A robot car's distance sensor is turned by a 9 g servo that hangs shaft down. The servo's horn has to stand still, so this part fixes it to the deck. Datum: the pan axis, z = 0 on the deck, x toward the rear.
- Deck: M3 screws at x -17.5 and 12.5, y ±12. The two front ones stand in a slot, so they don't locate it sideways.
- Horn: a cross 1.5 thick with arms 16.4 x 4.6 and 4 x 15.6 and a hub 7.2 across. Its lower face lies at z 5.6, and its long arm is turned 16 degrees from x.
- A 2 mm screw with a 3.8 head draws the horn down; it is driven from below through a hole in the deck.
- The servo's nose turns just above, from z 9.8.
- Torque up to 0.15 N m when the sensor is held.
- 10,000 a year.

The horn must not turn, so I key it rather than rely on its screw. A pocket 1.5 deep follows the cross with 0.1 of play all round. The long arm's corners are rounded by 1.2, so its flanks bear 7 from the axis. At 0.15 N m that arm alone presses near its ends with 0.15 / 0.014 = 11 N, which nylon takes easily.

The pocket sits in a round collar 21.4 across. The collar's rim stands 2.2 above the pocket and guards the joint, and it ends at z 9.3, which is 0.5 below the turning servo. From below, the collar is cored out to an 18 mm room. That keeps the floor under the horn at 1.4 and gives the screw's head its place. Round the screw the floor is thickened to 2.4, because that spot carries the clamping force.

The foot is a plate 37 x 31 and 2.5 thick, with four 3.2 holes. All its shapes open up or down, and its tall walls have 1 degree of draft, so PA6 in a two-plate mould makes it without slides.

CAD program (CadQuery, mm):

```python
"""Head base."""

import cadquery as cq

QUARTERS = [(-1, -1), (-1, 1), (1, -1), (1, 1)]  # front left, front right, rear left, rear right
DRAFT = 1
M3_HOLE = 3.2
PAN_POSE = 16
BASE_L, BASE_W, BASE_T, BASE_X = 37, 31, 2.5, -2.5
BASE_HOLES = [(BASE_X + 15 * a, 12 * b) for a, b in QUARTERS]
COLLAR_R, COLLAR_WALL, COLLAR_H = 10.7, 1.3, 9.3
HORN_Z, HORN_T, HORN_HUB_D, HORN_FLOOR = 5.6, 1.5, 7.2, 1.4
HORN_ARMS = ((16.4, 4.6), (4, 15.6))
HORN_SCREW_Z = 3.2


def horn(play=0):
    body = cq.Workplane("XY").circle(HORN_HUB_D / 2 + play).extrude(HORN_T)
    for length, width in HORN_ARMS:
        arm = (
            cq.Workplane("XY")
            .rect(length + 2 * play, width + 2 * play)
            .extrude(HORN_T)
            .edges("|Z")
            .fillet(1.2)
        )
        body = body.union(arm)
    return body


plate = (
    cq.Workplane("XY")
    .sketch()
    .push([(BASE_X, 0)])
    .rect(BASE_L, BASE_W)
    .reset()
    .vertices()
    .fillet(3)
    .finalize()
    .extrude(BASE_T, taper=DRAFT)
)
collar = cq.Workplane("XY").circle(COLLAR_R).extrude(COLLAR_H, taper=DRAFT)
mouth = (
    cq.Workplane("XY", origin=(0, 0, COLLAR_H))
    .circle(COLLAR_R - COLLAR_WALL)
    .extrude(HORN_Z + HORN_T - COLLAR_H, taper=DRAFT)
)
horn_pocket = horn(0.1).rotate((0, 0, 0), (0, 0, 1), PAN_POSE).translate((0, 0, HORN_Z))
underside = (
    cq.Workplane("XY")
    .circle(COLLAR_R - COLLAR_WALL - 0.4)
    .extrude(HORN_Z - HORN_FLOOR, taper=DRAFT)
)
# seat of the horn's screw
seat = (
    cq.Workplane("XY", origin=(0, 0, HORN_SCREW_Z))
    .circle(2.6)
    .extrude(HORN_Z - HORN_FLOOR - HORN_SCREW_Z)
)

top = cq.Workplane("XY", origin=(0, 0, COLLAR_H))
base = (
    plate.union(collar)
    .cut(mouth)
    .cut(horn_pocket)
    .cut(underside)
    .union(seat)
    .copyWorkplane(top)
    .pushPoints([(0, 0)])
    .hole(2 * 1.1)
    .copyWorkplane(top)
    .pushPoints(BASE_HOLES)
    .hole(M3_HOLE)
)

result = base
```
